We need a piece that ties the two sides of a toy jet's fuselage together and carries the spine strip along its back. The datum is the line of the two side screws.

- The side strips are 12 mm wide and stand on edge, with their inner faces 13.8 mm apart. One M3.5 screw comes through each, on the datum line.
- The spine strip is 12 mm wide. Its underside runs 7.2 mm above the datum, and one M3.5 screw comes down through its middle.
- All three screws are 6 mm long, with nuts 6 mm across flats and 2.8 mm thick on the inside.

A child may lift the whole toy, 3.2 N, by the spine at this point. The piece is screwed on and off many times, indoors. We use 60,000 a year.

Three screws in two directions, all with nuts inside, call for a U: two legs against the strips and a web under the spine. At 60,000 a year it comes from a progressive die, in 0.8 mm DC01 steel, with both legs bent at one station.

The U is 13.8 mm wide outside, so the strips lie flat on it. Its holes are 4.2 mm, those in the legs 7.2 mm below the web's outer face. The nuts just fit: the spine's nut ends 0.8 + 2.8 = 3.6 mm below that face, and the corners of the side nuts reach up to 3.7 mm at most.

Lifting bends the web by 3.2 N × 13 mm / 4 = 10 N mm. Across its hole the section is 0.83 mm³, which gives 13 MPa, so thicker sheet would buy nothing. The legs end in 6 mm radii, flush with the strips' edges and without corners to scratch a hand.

CAD program (OpenSCAD, mm):

```openscad
// Double bracket, drawn upside down: the web's outer face is z = 0, and the line of the two side screws is z = 7.2.

$fn = 96;

WIDTH = 12;
HOLE = 4.2;
SHEET = 0.8;
BEND_R = 0.6;
HOLE_SET = 7.2;  // from a bracket's outer face to the first hole of its leg
DOUBLE_WIDTH = 13.8;
eps = 0.01;

module rounded_rectangle(width, height, r) {
    offset(r = r)
        square([width - 2 * r, height - 2 * r], center = true);
}

// A U of sheet: its web lies on z = 0, and its legs rise at both ends of y.
module channel(width, depth, length = WIDTH) {
    rotate([90, 0, 90])
        linear_extrude(height = length, center = true)
            intersection() {
                translate([0, depth])
                    difference() {
                        rounded_rectangle(width, 2 * depth, BEND_R + SHEET);
                        rounded_rectangle(width - 2 * SHEET, 2 * (depth - SHEET), BEND_R);
                    }
                square([2 * width, 2 * depth], center = true);
            }
}

// The outline of the legs, with their screw hole.
module leg_profile() {
    difference() {
        hull()
            for (z = [-HOLE_SET, HOLE_SET])
                translate([0, z])
                    circle(d = WIDTH);
        translate([0, HOLE_SET])
            circle(d = HOLE);
    }
}

difference() {
    intersection() {
        channel(DOUBLE_WIDTH, HOLE_SET + WIDTH);
        rotate([90, 0, 0])
            linear_extrude(height = 2 * DOUBLE_WIDTH, center = true)
                leg_profile();
    }
    cylinder(d = HOLE, h = 2 * (SHEET + eps), center = true);
}
```
